The battery door in a robot's rear cover needs something firm to screw to. Take as datum the top of a 4 mm aluminium shelf, directly below the plane where the door's two bosses seat. The bosses are 14 mm across and take M4 screws from behind, 50 mm either side of the middle and 18 mm up. The shelf offers M4 threads 40 mm either side, 17 mm in front of the seat plane. A circuit board starts 28 mm in front of that plane. The door is light, and a hard kick flexes it until its ribs rest on the battery. It is opened at every battery change. We build 60 robots a year.

An angle joins the level shelf to the upright seat. I cut it from 3 mm S235, bend it once, tap it in a jig and powder coat it with both threads plugged, as the coat would jam the door screws.

The thickness is set by the thread. The door screws go straight into the upright leg, and 3 mm gives an M4 just over four turns in steel, so no loose nut has to be held behind the door.

Both legs are 25 mm. The foot ends 3 mm short of the circuit board, and the upright leaves 7 mm of metal above the thread centres. A width of 116 mm puts 8 mm beyond them, so each 14 mm boss seats fully. The foot's holes are 4.5 mm clearance, which lets the bracket be lined up with the door before it is tightened.

The part in build123d (millimetres):

```python
"""Door bracket. Origin on the shelf, under the door's seat."""

from build123d import *

CLEAR = {2: 2.4, 2.5: 2.9, 3: 3.4, 4: 4.5, 5: 5.5, 6: 6.6, 8: 9}  # ISO 273 medium
DOOR_SCREW_AT = (50, 194)
DOOR_SEAT = 194
SHELF_Z = 172
SHELF_T = 4
SHELF_TOP = SHELF_Z + SHELF_T
Y = Vector(0, 1, 0)
Z = Vector(0, 0, 1)
STAND = (Align.CENTER, Align.CENTER, Align.MIN)
SIDES = (1, -1)


def facing(at, way, x=None):
    """The place at a point whose z looks along way."""
    return Location(Plane(origin=at, z_dir=way, x_dir=x))


def pairs(x, y, z=0):
    """A point and its mirror image across the robot's middle."""
    return [Vector(s * x, y, z) for s in SIDES]


def boss(places, d, length, way=Z, mode=Mode.ADD):
    with Locations(*[facing(p, way) for p in places]):
        Cylinder(d / 2, length, align=STAND, mode=mode)


def hole(places, d, depth, way=-Z):
    boss(places, d, depth, way, Mode.SUBTRACT)


def folded(points, t, plane, radius=None):
    """The section of a bent sheet from its middle line; the inside radius equals the thickness, unless it is given."""
    with BuildSketch(plane) as sketch:
        with BuildLine():
            FilletPolyline(*points, radius=(radius or t) + t / 2)
            offset(amount=t / 2, side=Side.BOTH, kind=Kind.INTERSECTION)
        make_face()
        for end, before in ((points[0], points[1]), (points[-1], points[-2])):
            way = (Vector(end) - Vector(before)).normalized()
            with Locations(Vector(end) + way * t):
                Rectangle(2 * t, 2 * t, mode=Mode.SUBTRACT)
    return sketch.sketch


def door_screws(y):
    return pairs(DOOR_SCREW_AT[0], y, DOOR_SCREW_AT[1])


DOOR_BRACKET, DOOR_FOOT_AT = (116, 25, 3), (40, 177)

width, leg, t = DOOR_BRACKET
with BuildPart() as piece:
    extrude(folded([(-t / 2, leg), (-t / 2, t / 2), (-leg, t / 2)], t, Plane.YZ), width / 2, both=True)
    hole(pairs(DOOR_FOOT_AT[0], DOOR_FOOT_AT[1] - DOOR_SEAT), CLEAR[4], t, Z)
    hole([p - Z * SHELF_TOP for p in door_screws(0)], 4, t, -Y)

result = piece.part
```
